In a 600 V switch an earthed steel crossbar swings over three live copper bars, and at its lowest it comes within 3.2 mm of them. We need insulation between the two that gives 12.7 mm from live to earthed metal around every edge.

Datum: the middle pole's centreline and the line end; heights from the bars' top faces, which are level. The crossbar spans the whole width and sweeps y 94 to 146. The bars lie between x -127.5 and 103 and run on past the sweep both ways. They are held by 4.8 mm screws with 9.1 mm heads, at y 75 on x -92, 0 and 92, and at y 190 on x -116.5, -24.5 and 67.5. These heads are live, and the screws can be used. The base under the bars ends at x ±139.

Arc gas may reach the part. One per unit, 1,500 a year.

Only 3.2 mm is free, so the part is a flat sheet: 1.5 mm GPO-3, a glass-polyester laminate that resists arcs. It leaves 1.7 mm to the crossbar.

It measures 278 x 130 mm, from y 67 to 197. The front edge lies 27 mm before the sweep, so bare copper beyond it is well clear. At the left it runs 11.5 mm past the outermost bar; with the sheet's edge and the gap above it, the way round to the crossbar is about 14.7 mm. A narrower sheet would soon fall below 12.7.

Six 5.5 mm holes let the bars' own screws clamp it, so it needs no fixings of its own. The nearest heads stay 14 mm from the crossbar.

The sheet is sawn and drilled. A laser would char the edges, and carbon conducts just where the surface path counts. Straight edges keep the sawing simple.

The part in build123d (millimetres):

```python
"""Barrier."""

from build123d import *

CLEAR5 = 5.5
POLES, LANE = (-92, 0, 92), -24.5
BASE_HALF = 139
BAR_SCREWS = [(0, 75), (LANE, 190)]
BARRIER, BARRIER_YS = 1.5, (67, 197)


def level(z):
    return Plane.XY.offset(z)


def outline(*corners):
    """A polygon in the sketch that is being drawn; a corner is (u, v) or (u, v, radius)."""
    with BuildSketch() as polygon:
        with BuildLine():
            Polyline([corner[:2] for corner in corners], close=True)
        make_face()
        for u, v, radius in (corner for corner in corners if len(corner) == 3):
            fillet(polygon.vertices().sort_by_distance((u, v, 0))[0], radius)
    add(polygon.sketch)


def plate(plane, thick, *corners, mode=Mode.ADD):
    with BuildSketch(plane) as face:
        outline(*corners)
    extrude(face.sketch, thick, dir=plane.z_dir, mode=mode)


def pads(plane, high, size, *points, taper=0, mode=Mode.ADD):
    """Extrudes a circle (diameter) or a rounded rectangle (wide, long, radius) at each point."""
    with BuildSketch(plane) as faces, Locations(*points):
        RectangleRounded(*size) if isinstance(size, tuple) else Circle(size / 2)
    extrude(faces.sketch, high, taper=taper, mode=mode)


def holes(plane, size, *points, reach=6):
    """Cuts through the sheet that lies within reach of the plane."""
    pads(plane.offset(-reach), 2 * reach, size, *points, mode=Mode.SUBTRACT)


def each_pole(*points):
    return [(x + u, y) for u, y in points for x in POLES]


BAR_BOSSES = each_pole(*BAR_SCREWS)

first, last = BARRIER_YS
with BuildPart() as barrier:
    plate(level(0), BARRIER, (-BASE_HALF, first), (BASE_HALF, first), (BASE_HALF, last), (-BASE_HALF, last))
    holes(level(0), CLEAR5, *BAR_BOSSES)

result = barrier.part
```
